In a wind-up motor, this part lets the winding arbor turn one way inside the main gear and makes it drive the gear the other way. Datum: the arbor's axis and the gear's face.

- The arbor has a 2.5 mm square here. A collar 6 mm across holds the part's middle against the gear's face.
- The gear is 0.76 mm thick. It has six windows on a radius of 4.2 mm, each 2.2 mm wide radially and 2 mm long, with a square end wall on the radius line.
- End play can part the two by 0.35 mm, and the drive must still hold.
- It drives with up to 70 N mm.
- Slipping should add less than 10 N mm to the winding.
- Behind the gear's face 0.9 mm is free. A pinion turns 9.1 mm from the axis.
- Lightly oiled; 50,000 a year.

Grip and slip can come from one flat spring. It is stamped from 0.2 mm spring steel strip, with a 2.55 mm square hole in its middle.

Two tongues, 1.4 mm wide, run alongside the middle plate at the windows' radius. Their tips slope 25° toward the gear. In winding they ride up and out of the windows; in driving their ends butt against the end walls. Each carries 70 / (2 × 4.2) = 8.3 N, which is 30 MPa of plain pressure. As the tip slopes, the push lands 0.63 mm off the middle of the tongue's thickness and bends it too: 8.3 × 0.63 = 5.2 N mm, or 560 MPa in a section of 1.4 × 0.2 mm. The sum, 590 MPa, is well within what hardened spring steel bears.

The edge that meets the wall is 0.53 mm deep in the window, so 0.53 − 0.35 = 0.18 mm still holds when all the play is open.

To make the tongues long and soft, they start from the plate's far ends, 5.6 mm from the centre line. Their inner root corners have 0.3 mm radii, since the bending peaks there. The farthest corner turns at 8.5 mm, clear of the pinion. The drag is estimated at 6 N mm and is still to be tested.

The model, in OpenSCAD:

```openscad
/*
Click spring. Two spring tongues, whose tips drop into the main gear's windows, deeper than end play can part spring and gear.

Z is the arbor's axis and points into the gear, whose face lies at z = CLICK_T.
*/

$fn = 96;

SQUARE = 2.5;
CLICK_T = 0.2;
CLICK_R = 4.2;
CLICK_W = 1.4;

CLICK_L = 5.6;
CLICK_TIP = [[0.9, 25], 1.5];
CLICK_FILLET = 0.3;

bend_radius = CLICK_TIP[0][0];
angle = CLICK_TIP[0][1];
straight = CLICK_TIP[1];
along = [cos(angle), sin(angle)];
root = bend_radius * sin(angle) + straight * along[0] + 0.06;

outer = bend_radius + CLICK_T / 2;
inner = bend_radius - CLICK_T / 2;

plate_size = [5.6, 2 * CLICK_L + 2.8];
plate_fillet = 0.5;
bend_steps = 12;
eps = 0.01;

// A point on the tip's bend, which starts flat in the plate.
function bend_point(radius, turn) =
    [radius * sin(turn), CLICK_T / 2 + bend_radius - radius * cos(turn)];

module tip() {
    translate([CLICK_R, root, 0])
        rotate([90, 0, -90])
            linear_extrude(CLICK_W, center = true)
                polygon(concat(
                    [[-eps, 0]],
                    [for (i = [0 : bend_steps]) bend_point(outer, angle * i / bend_steps)],
                    [bend_point(outer, angle) + straight * along,
                     bend_point(inner, angle) + straight * along],
                    [for (i = [bend_steps : -1 : 0]) bend_point(inner, angle * i / bend_steps)],
                    [[-eps, CLICK_T]]
                ));
}

module tongue_profile() {
    polygon([
        [0, CLICK_L],
        [CLICK_R - CLICK_W / 2, CLICK_L],
        [CLICK_R - CLICK_W / 2, root],
        [CLICK_R + CLICK_W / 2, root],
        [CLICK_R + CLICK_W / 2, CLICK_L + 1.4],
        [0, CLICK_L + 1.4]
    ]);
}

module spring_profile() {
    difference() {
        // Fillets the inner corners between plate and tongues.
        offset(r = -CLICK_FILLET)
            offset(delta = CLICK_FILLET)
                union() {
                    offset(r = plate_fillet)
                        square(plate_size - 2 * [plate_fillet, plate_fillet], center = true);
                    for (turn = [0, 180])
                        rotate(turn) tongue_profile();
                }
        square(SQUARE + 0.05, center = true);
    }
}

union() {
    linear_extrude(CLICK_T) spring_profile();
    for (turn = [0, 180])
        rotate(turn) tip();
}
```
